Please design the central shell of a hanging, washed-down picking robot. It carries three drive housings welded underneath and hangs from three lugs welded to its side. Heights count from the flat outer underside.

- Lugs: their inner edges are cut to a 500 mm cylinder, between 139 and 151 mm up.
- Lid: its gasket straddles your top edge at 171 mm.
- Centre boss: a 59.8 mm spigot through the bottom, with a 76 mm shoulder seated flat inside.
- Cables: three 40 mm ports, 174.5 mm from the centre line, at 116, 236 and 356 degrees, square to the skin.
- Hose fitting: a 50 mm hole, level, 137 mm up, at 200 degrees.

Each housing puts up to 130 N m continuously and 200 N m at peak into the shell; the whole robot weighs at most 120 kg. The housings are cut to suit your underside. Hot jets and foam hit the outside daily. We need 80 a year.

The shell must carry three torques, shed water and leave no seam for soil. A round dish in 316L stainless steel, the low-carbon grade for welding, does that in one piece. At 80 a year, spinning over a turned former is enough; press tools would not pay.

The bottom is a 400 mm crown that runs through a 50 mm knuckle into an upright wall, so water runs off and no inside corner is sharp. The wall is straight where the lugs and the hose fitting sit. A flat of about 80 mm in the middle gives the boss's 76 mm shoulder a level seat, round a 60 mm hole that leaves 0.1 mm a side for the weld.

The wall is 5 mm. I estimate under 30 MPa beside the housings' welds at 130 N m, low enough for welds loaded at every pick; this is still to be tested. The ports and the hose hole are cut after spinning, because a hole in the blank would stretch.

The part in CadQuery (millimetres):

```python
"""Bowl. z = 0 is the lowest point of the full crown, 2 mm under the flat underside.
BOWL_Z, BOWL_TOP, HOSE_Z and bowl_under() count from a plane 73 mm lower still, that of the robot's shoulder axes."""

import math
import cadquery as cq

SECTORS = range(3)
BOWL_R, BOWL_CROWN, BOWL_KNUCKLE = 250, 400, 50
BOWL_T = 5  # estimated, still to be tested: under 30 MPa beside the housings' welds at 130 N m
BOWL_Z, BOWL_TOP, BOWL_FLAT, BOWL_HOLE = 73, 246, 40, 60
PORT_D, PORT_X, PORT_Y = 40, -97, -145  # cable port into each drive housing
HOSE_AZ = -160
HOSE_Z = 212
HOSE_BORE = 50


def dish(radius, crown, knuckle, height, inset, flat, hole):
    """The solid inside a vessel head, around its middle hole, inset from the outer skin."""
    centre_x = radius - knuckle
    centre_y = crown - math.sqrt((crown - knuckle) ** 2 - centre_x ** 2)
    floor = crown - math.sqrt(crown ** 2 - flat ** 2) + inset
    start = math.acos((crown - floor) / (crown - inset))
    blend = math.asin(centre_x / (crown - knuckle))

    def on_crown(angle):
        r = crown - inset
        return r * math.sin(angle), crown - r * math.cos(angle)

    def on_knuckle(angle):
        r = knuckle - inset
        return centre_x + r * math.sin(angle), centre_y - r * math.cos(angle)

    return (
        cq.Workplane("XZ")
        .moveTo(hole / 2, floor)
        .lineTo(*on_crown(start))
        .threePointArc(on_crown((start + blend) / 2), on_crown(blend))
        .threePointArc(on_knuckle((blend + math.pi / 2) / 2), (radius - inset, centre_y))
        .lineTo(radius - inset, height)
        .lineTo(hole / 2, height)
        .close()
        .revolve(360, (0, 0, 0), (0, 1, 0))
    )


def bowl_dish(inset):
    return dish(BOWL_R, BOWL_CROWN, BOWL_KNUCKLE, BOWL_TOP - BOWL_Z, inset, BOWL_FLAT, BOWL_HOLE)


def bowl_under(r):
    """Height of the bowl's outer skin at radius r."""
    centre = BOWL_R - BOWL_KNUCKLE
    if r <= centre * BOWL_CROWN / (BOWL_CROWN - BOWL_KNUCKLE):
        return BOWL_Z + BOWL_CROWN - math.sqrt(BOWL_CROWN ** 2 - r ** 2)
    level = BOWL_CROWN - math.sqrt((BOWL_CROWN - BOWL_KNUCKLE) ** 2 - centre ** 2)
    return BOWL_Z + level - math.sqrt(max(BOWL_KNUCKLE ** 2 - (r - centre) ** 2, 0))


# A cable port on the bowl's outer skin, its z pointing into the bowl.
at = cq.Vector(PORT_X, PORT_Y, bowl_under(math.hypot(PORT_X, PORT_Y)) - BOWL_Z)
port = (
    cq.Workplane(cq.Plane(origin=at, normal=cq.Vector(0, 0, BOWL_CROWN) - at))
    .circle(PORT_D / 2)
    .extrude(10, both=True)
)

hose = (
    cq.Workplane("YZ")
    .workplane(offset=BOWL_R)
    .center(0, HOSE_Z - BOWL_Z)
    .circle(HOSE_BORE / 2)
    .extrude(10, both=True)
    .rotate((0, 0, 0), (0, 0, 1), HOSE_AZ)
)

bowl = bowl_dish(0).cut(bowl_dish(BOWL_T))
for k in SECTORS:
    bowl = bowl.cut(port.rotate((0, 0, 0), (0, 0, 1), 120 * k))
bowl = bowl.cut(hose)

result = bowl
```
